- Holds an inductive limit switch upright on a shelf, where it sees a steel plate that comes down past it.
- Datum: the shelf's top, and the switch's mounting face.
- Switch: 18 mm wide and 30 mm high, held by two M3 screws 122 and 130 mm up; its top is at 148 mm.
- Shelf: two M5 threads, 16 and 30 mm behind the mounting face.
- The sensing gap is 3 mm and must be adjustable by 2 mm either way.
- Moving parts pass behind: above 40 mm there is 15 mm of depth free.
- A 5 N tug on the cable, 118 mm up, may shift the switch by less than 1 mm.
- Powder dust; 400 needed a year.

A tall, thin post is all the passing plates leave room for, so I fold one strip into an L. The upright is 148 mm high and 20 mm wide, which backs the whole switch. The foot runs 39 mm to the rear, below the moving parts.

The cable tug sets the thickness. In 3 mm steel, 5 N moves the switch about 0.4 mm. In 2 mm it would move 1.3 mm, over the limit.

Adjustment is in the foot: two slots 5.5 mm wide and 9.5 mm long let the bracket slide 2 mm either way under its M5 screws. The switch itself sits in two plain 3.4 mm holes, so its height, and with it the trip point, cannot be set wrong. Laser cutting makes slots and holes in one go, and one fold finishes the S235 part before it is zinc plated.

CAD program (OpenSCAD, mm):

```openscad
// Switch bracket. Its slots set the gap between the switch and the plate that it sees

$fn = 96;

OVERTRAVEL = 105;
TRIP = 5;
BUFFER_HEIGHT = 40;
SWITCH_SPOT = BUFFER_HEIGHT + OVERTRAVEL - TRIP;
SWITCH_TOP = SWITCH_SPOT + 8;
SWITCH_HOLES = [SWITCH_SPOT - 18, SWITCH_SPOT - 10];
SWITCH_BRACKET_T = 3;
SWITCH_BRACKET_HALF = 10;
SWITCH_FOOT_HOLES = [16, 30];
SWITCH_SETTING = 4;
CLEARANCE_3 = 3.4;
CLEARANCE_5 = 5.5;
eps = 0.01;

function arc(centre, r, from, to) =
    let (steps = $fn / 4)
    [for (i = [0:steps]) let (a = from + (to - from) * i / steps) centre + r * [cos(a), sin(a)]];

// A slot along x; length is the overall one.
module slot(length, width) {
    hull()
        for (side = [-1, 1])
            translate([side * (length - width) / 2, 0])
                circle(d = width);
}

// The section of a bent sheet: an upright and a foot, radius is the inside one.
module folded(height, foot, t, radius) {
    outer = radius + t;
    centre = [outer, outer];
    polygon(concat(
        [[0, height]],
        arc(centre, outer, 180, 270),
        [[foot, 0], [foot, t]],
        arc(centre, radius, 270, 180),
        [[t, height]]
    ));
}

difference() {
    rotate([90, 0, 0])
        linear_extrude(2 * SWITCH_BRACKET_HALF, center = true)
            folded(SWITCH_TOP, SWITCH_FOOT_HOLES[1] + 9, SWITCH_BRACKET_T, SWITCH_BRACKET_T);

    for (x = SWITCH_FOOT_HOLES)
        translate([x, 0, -eps])
            linear_extrude(SWITCH_BRACKET_T + 2 * eps)
                slot(CLEARANCE_5 + SWITCH_SETTING, CLEARANCE_5);

    for (z = SWITCH_HOLES)
        translate([-eps, 0, z])
            rotate([0, 90, 0])
                cylinder(d = CLEARANCE_3, h = SWITCH_BRACKET_T + 2 * eps);
}
```
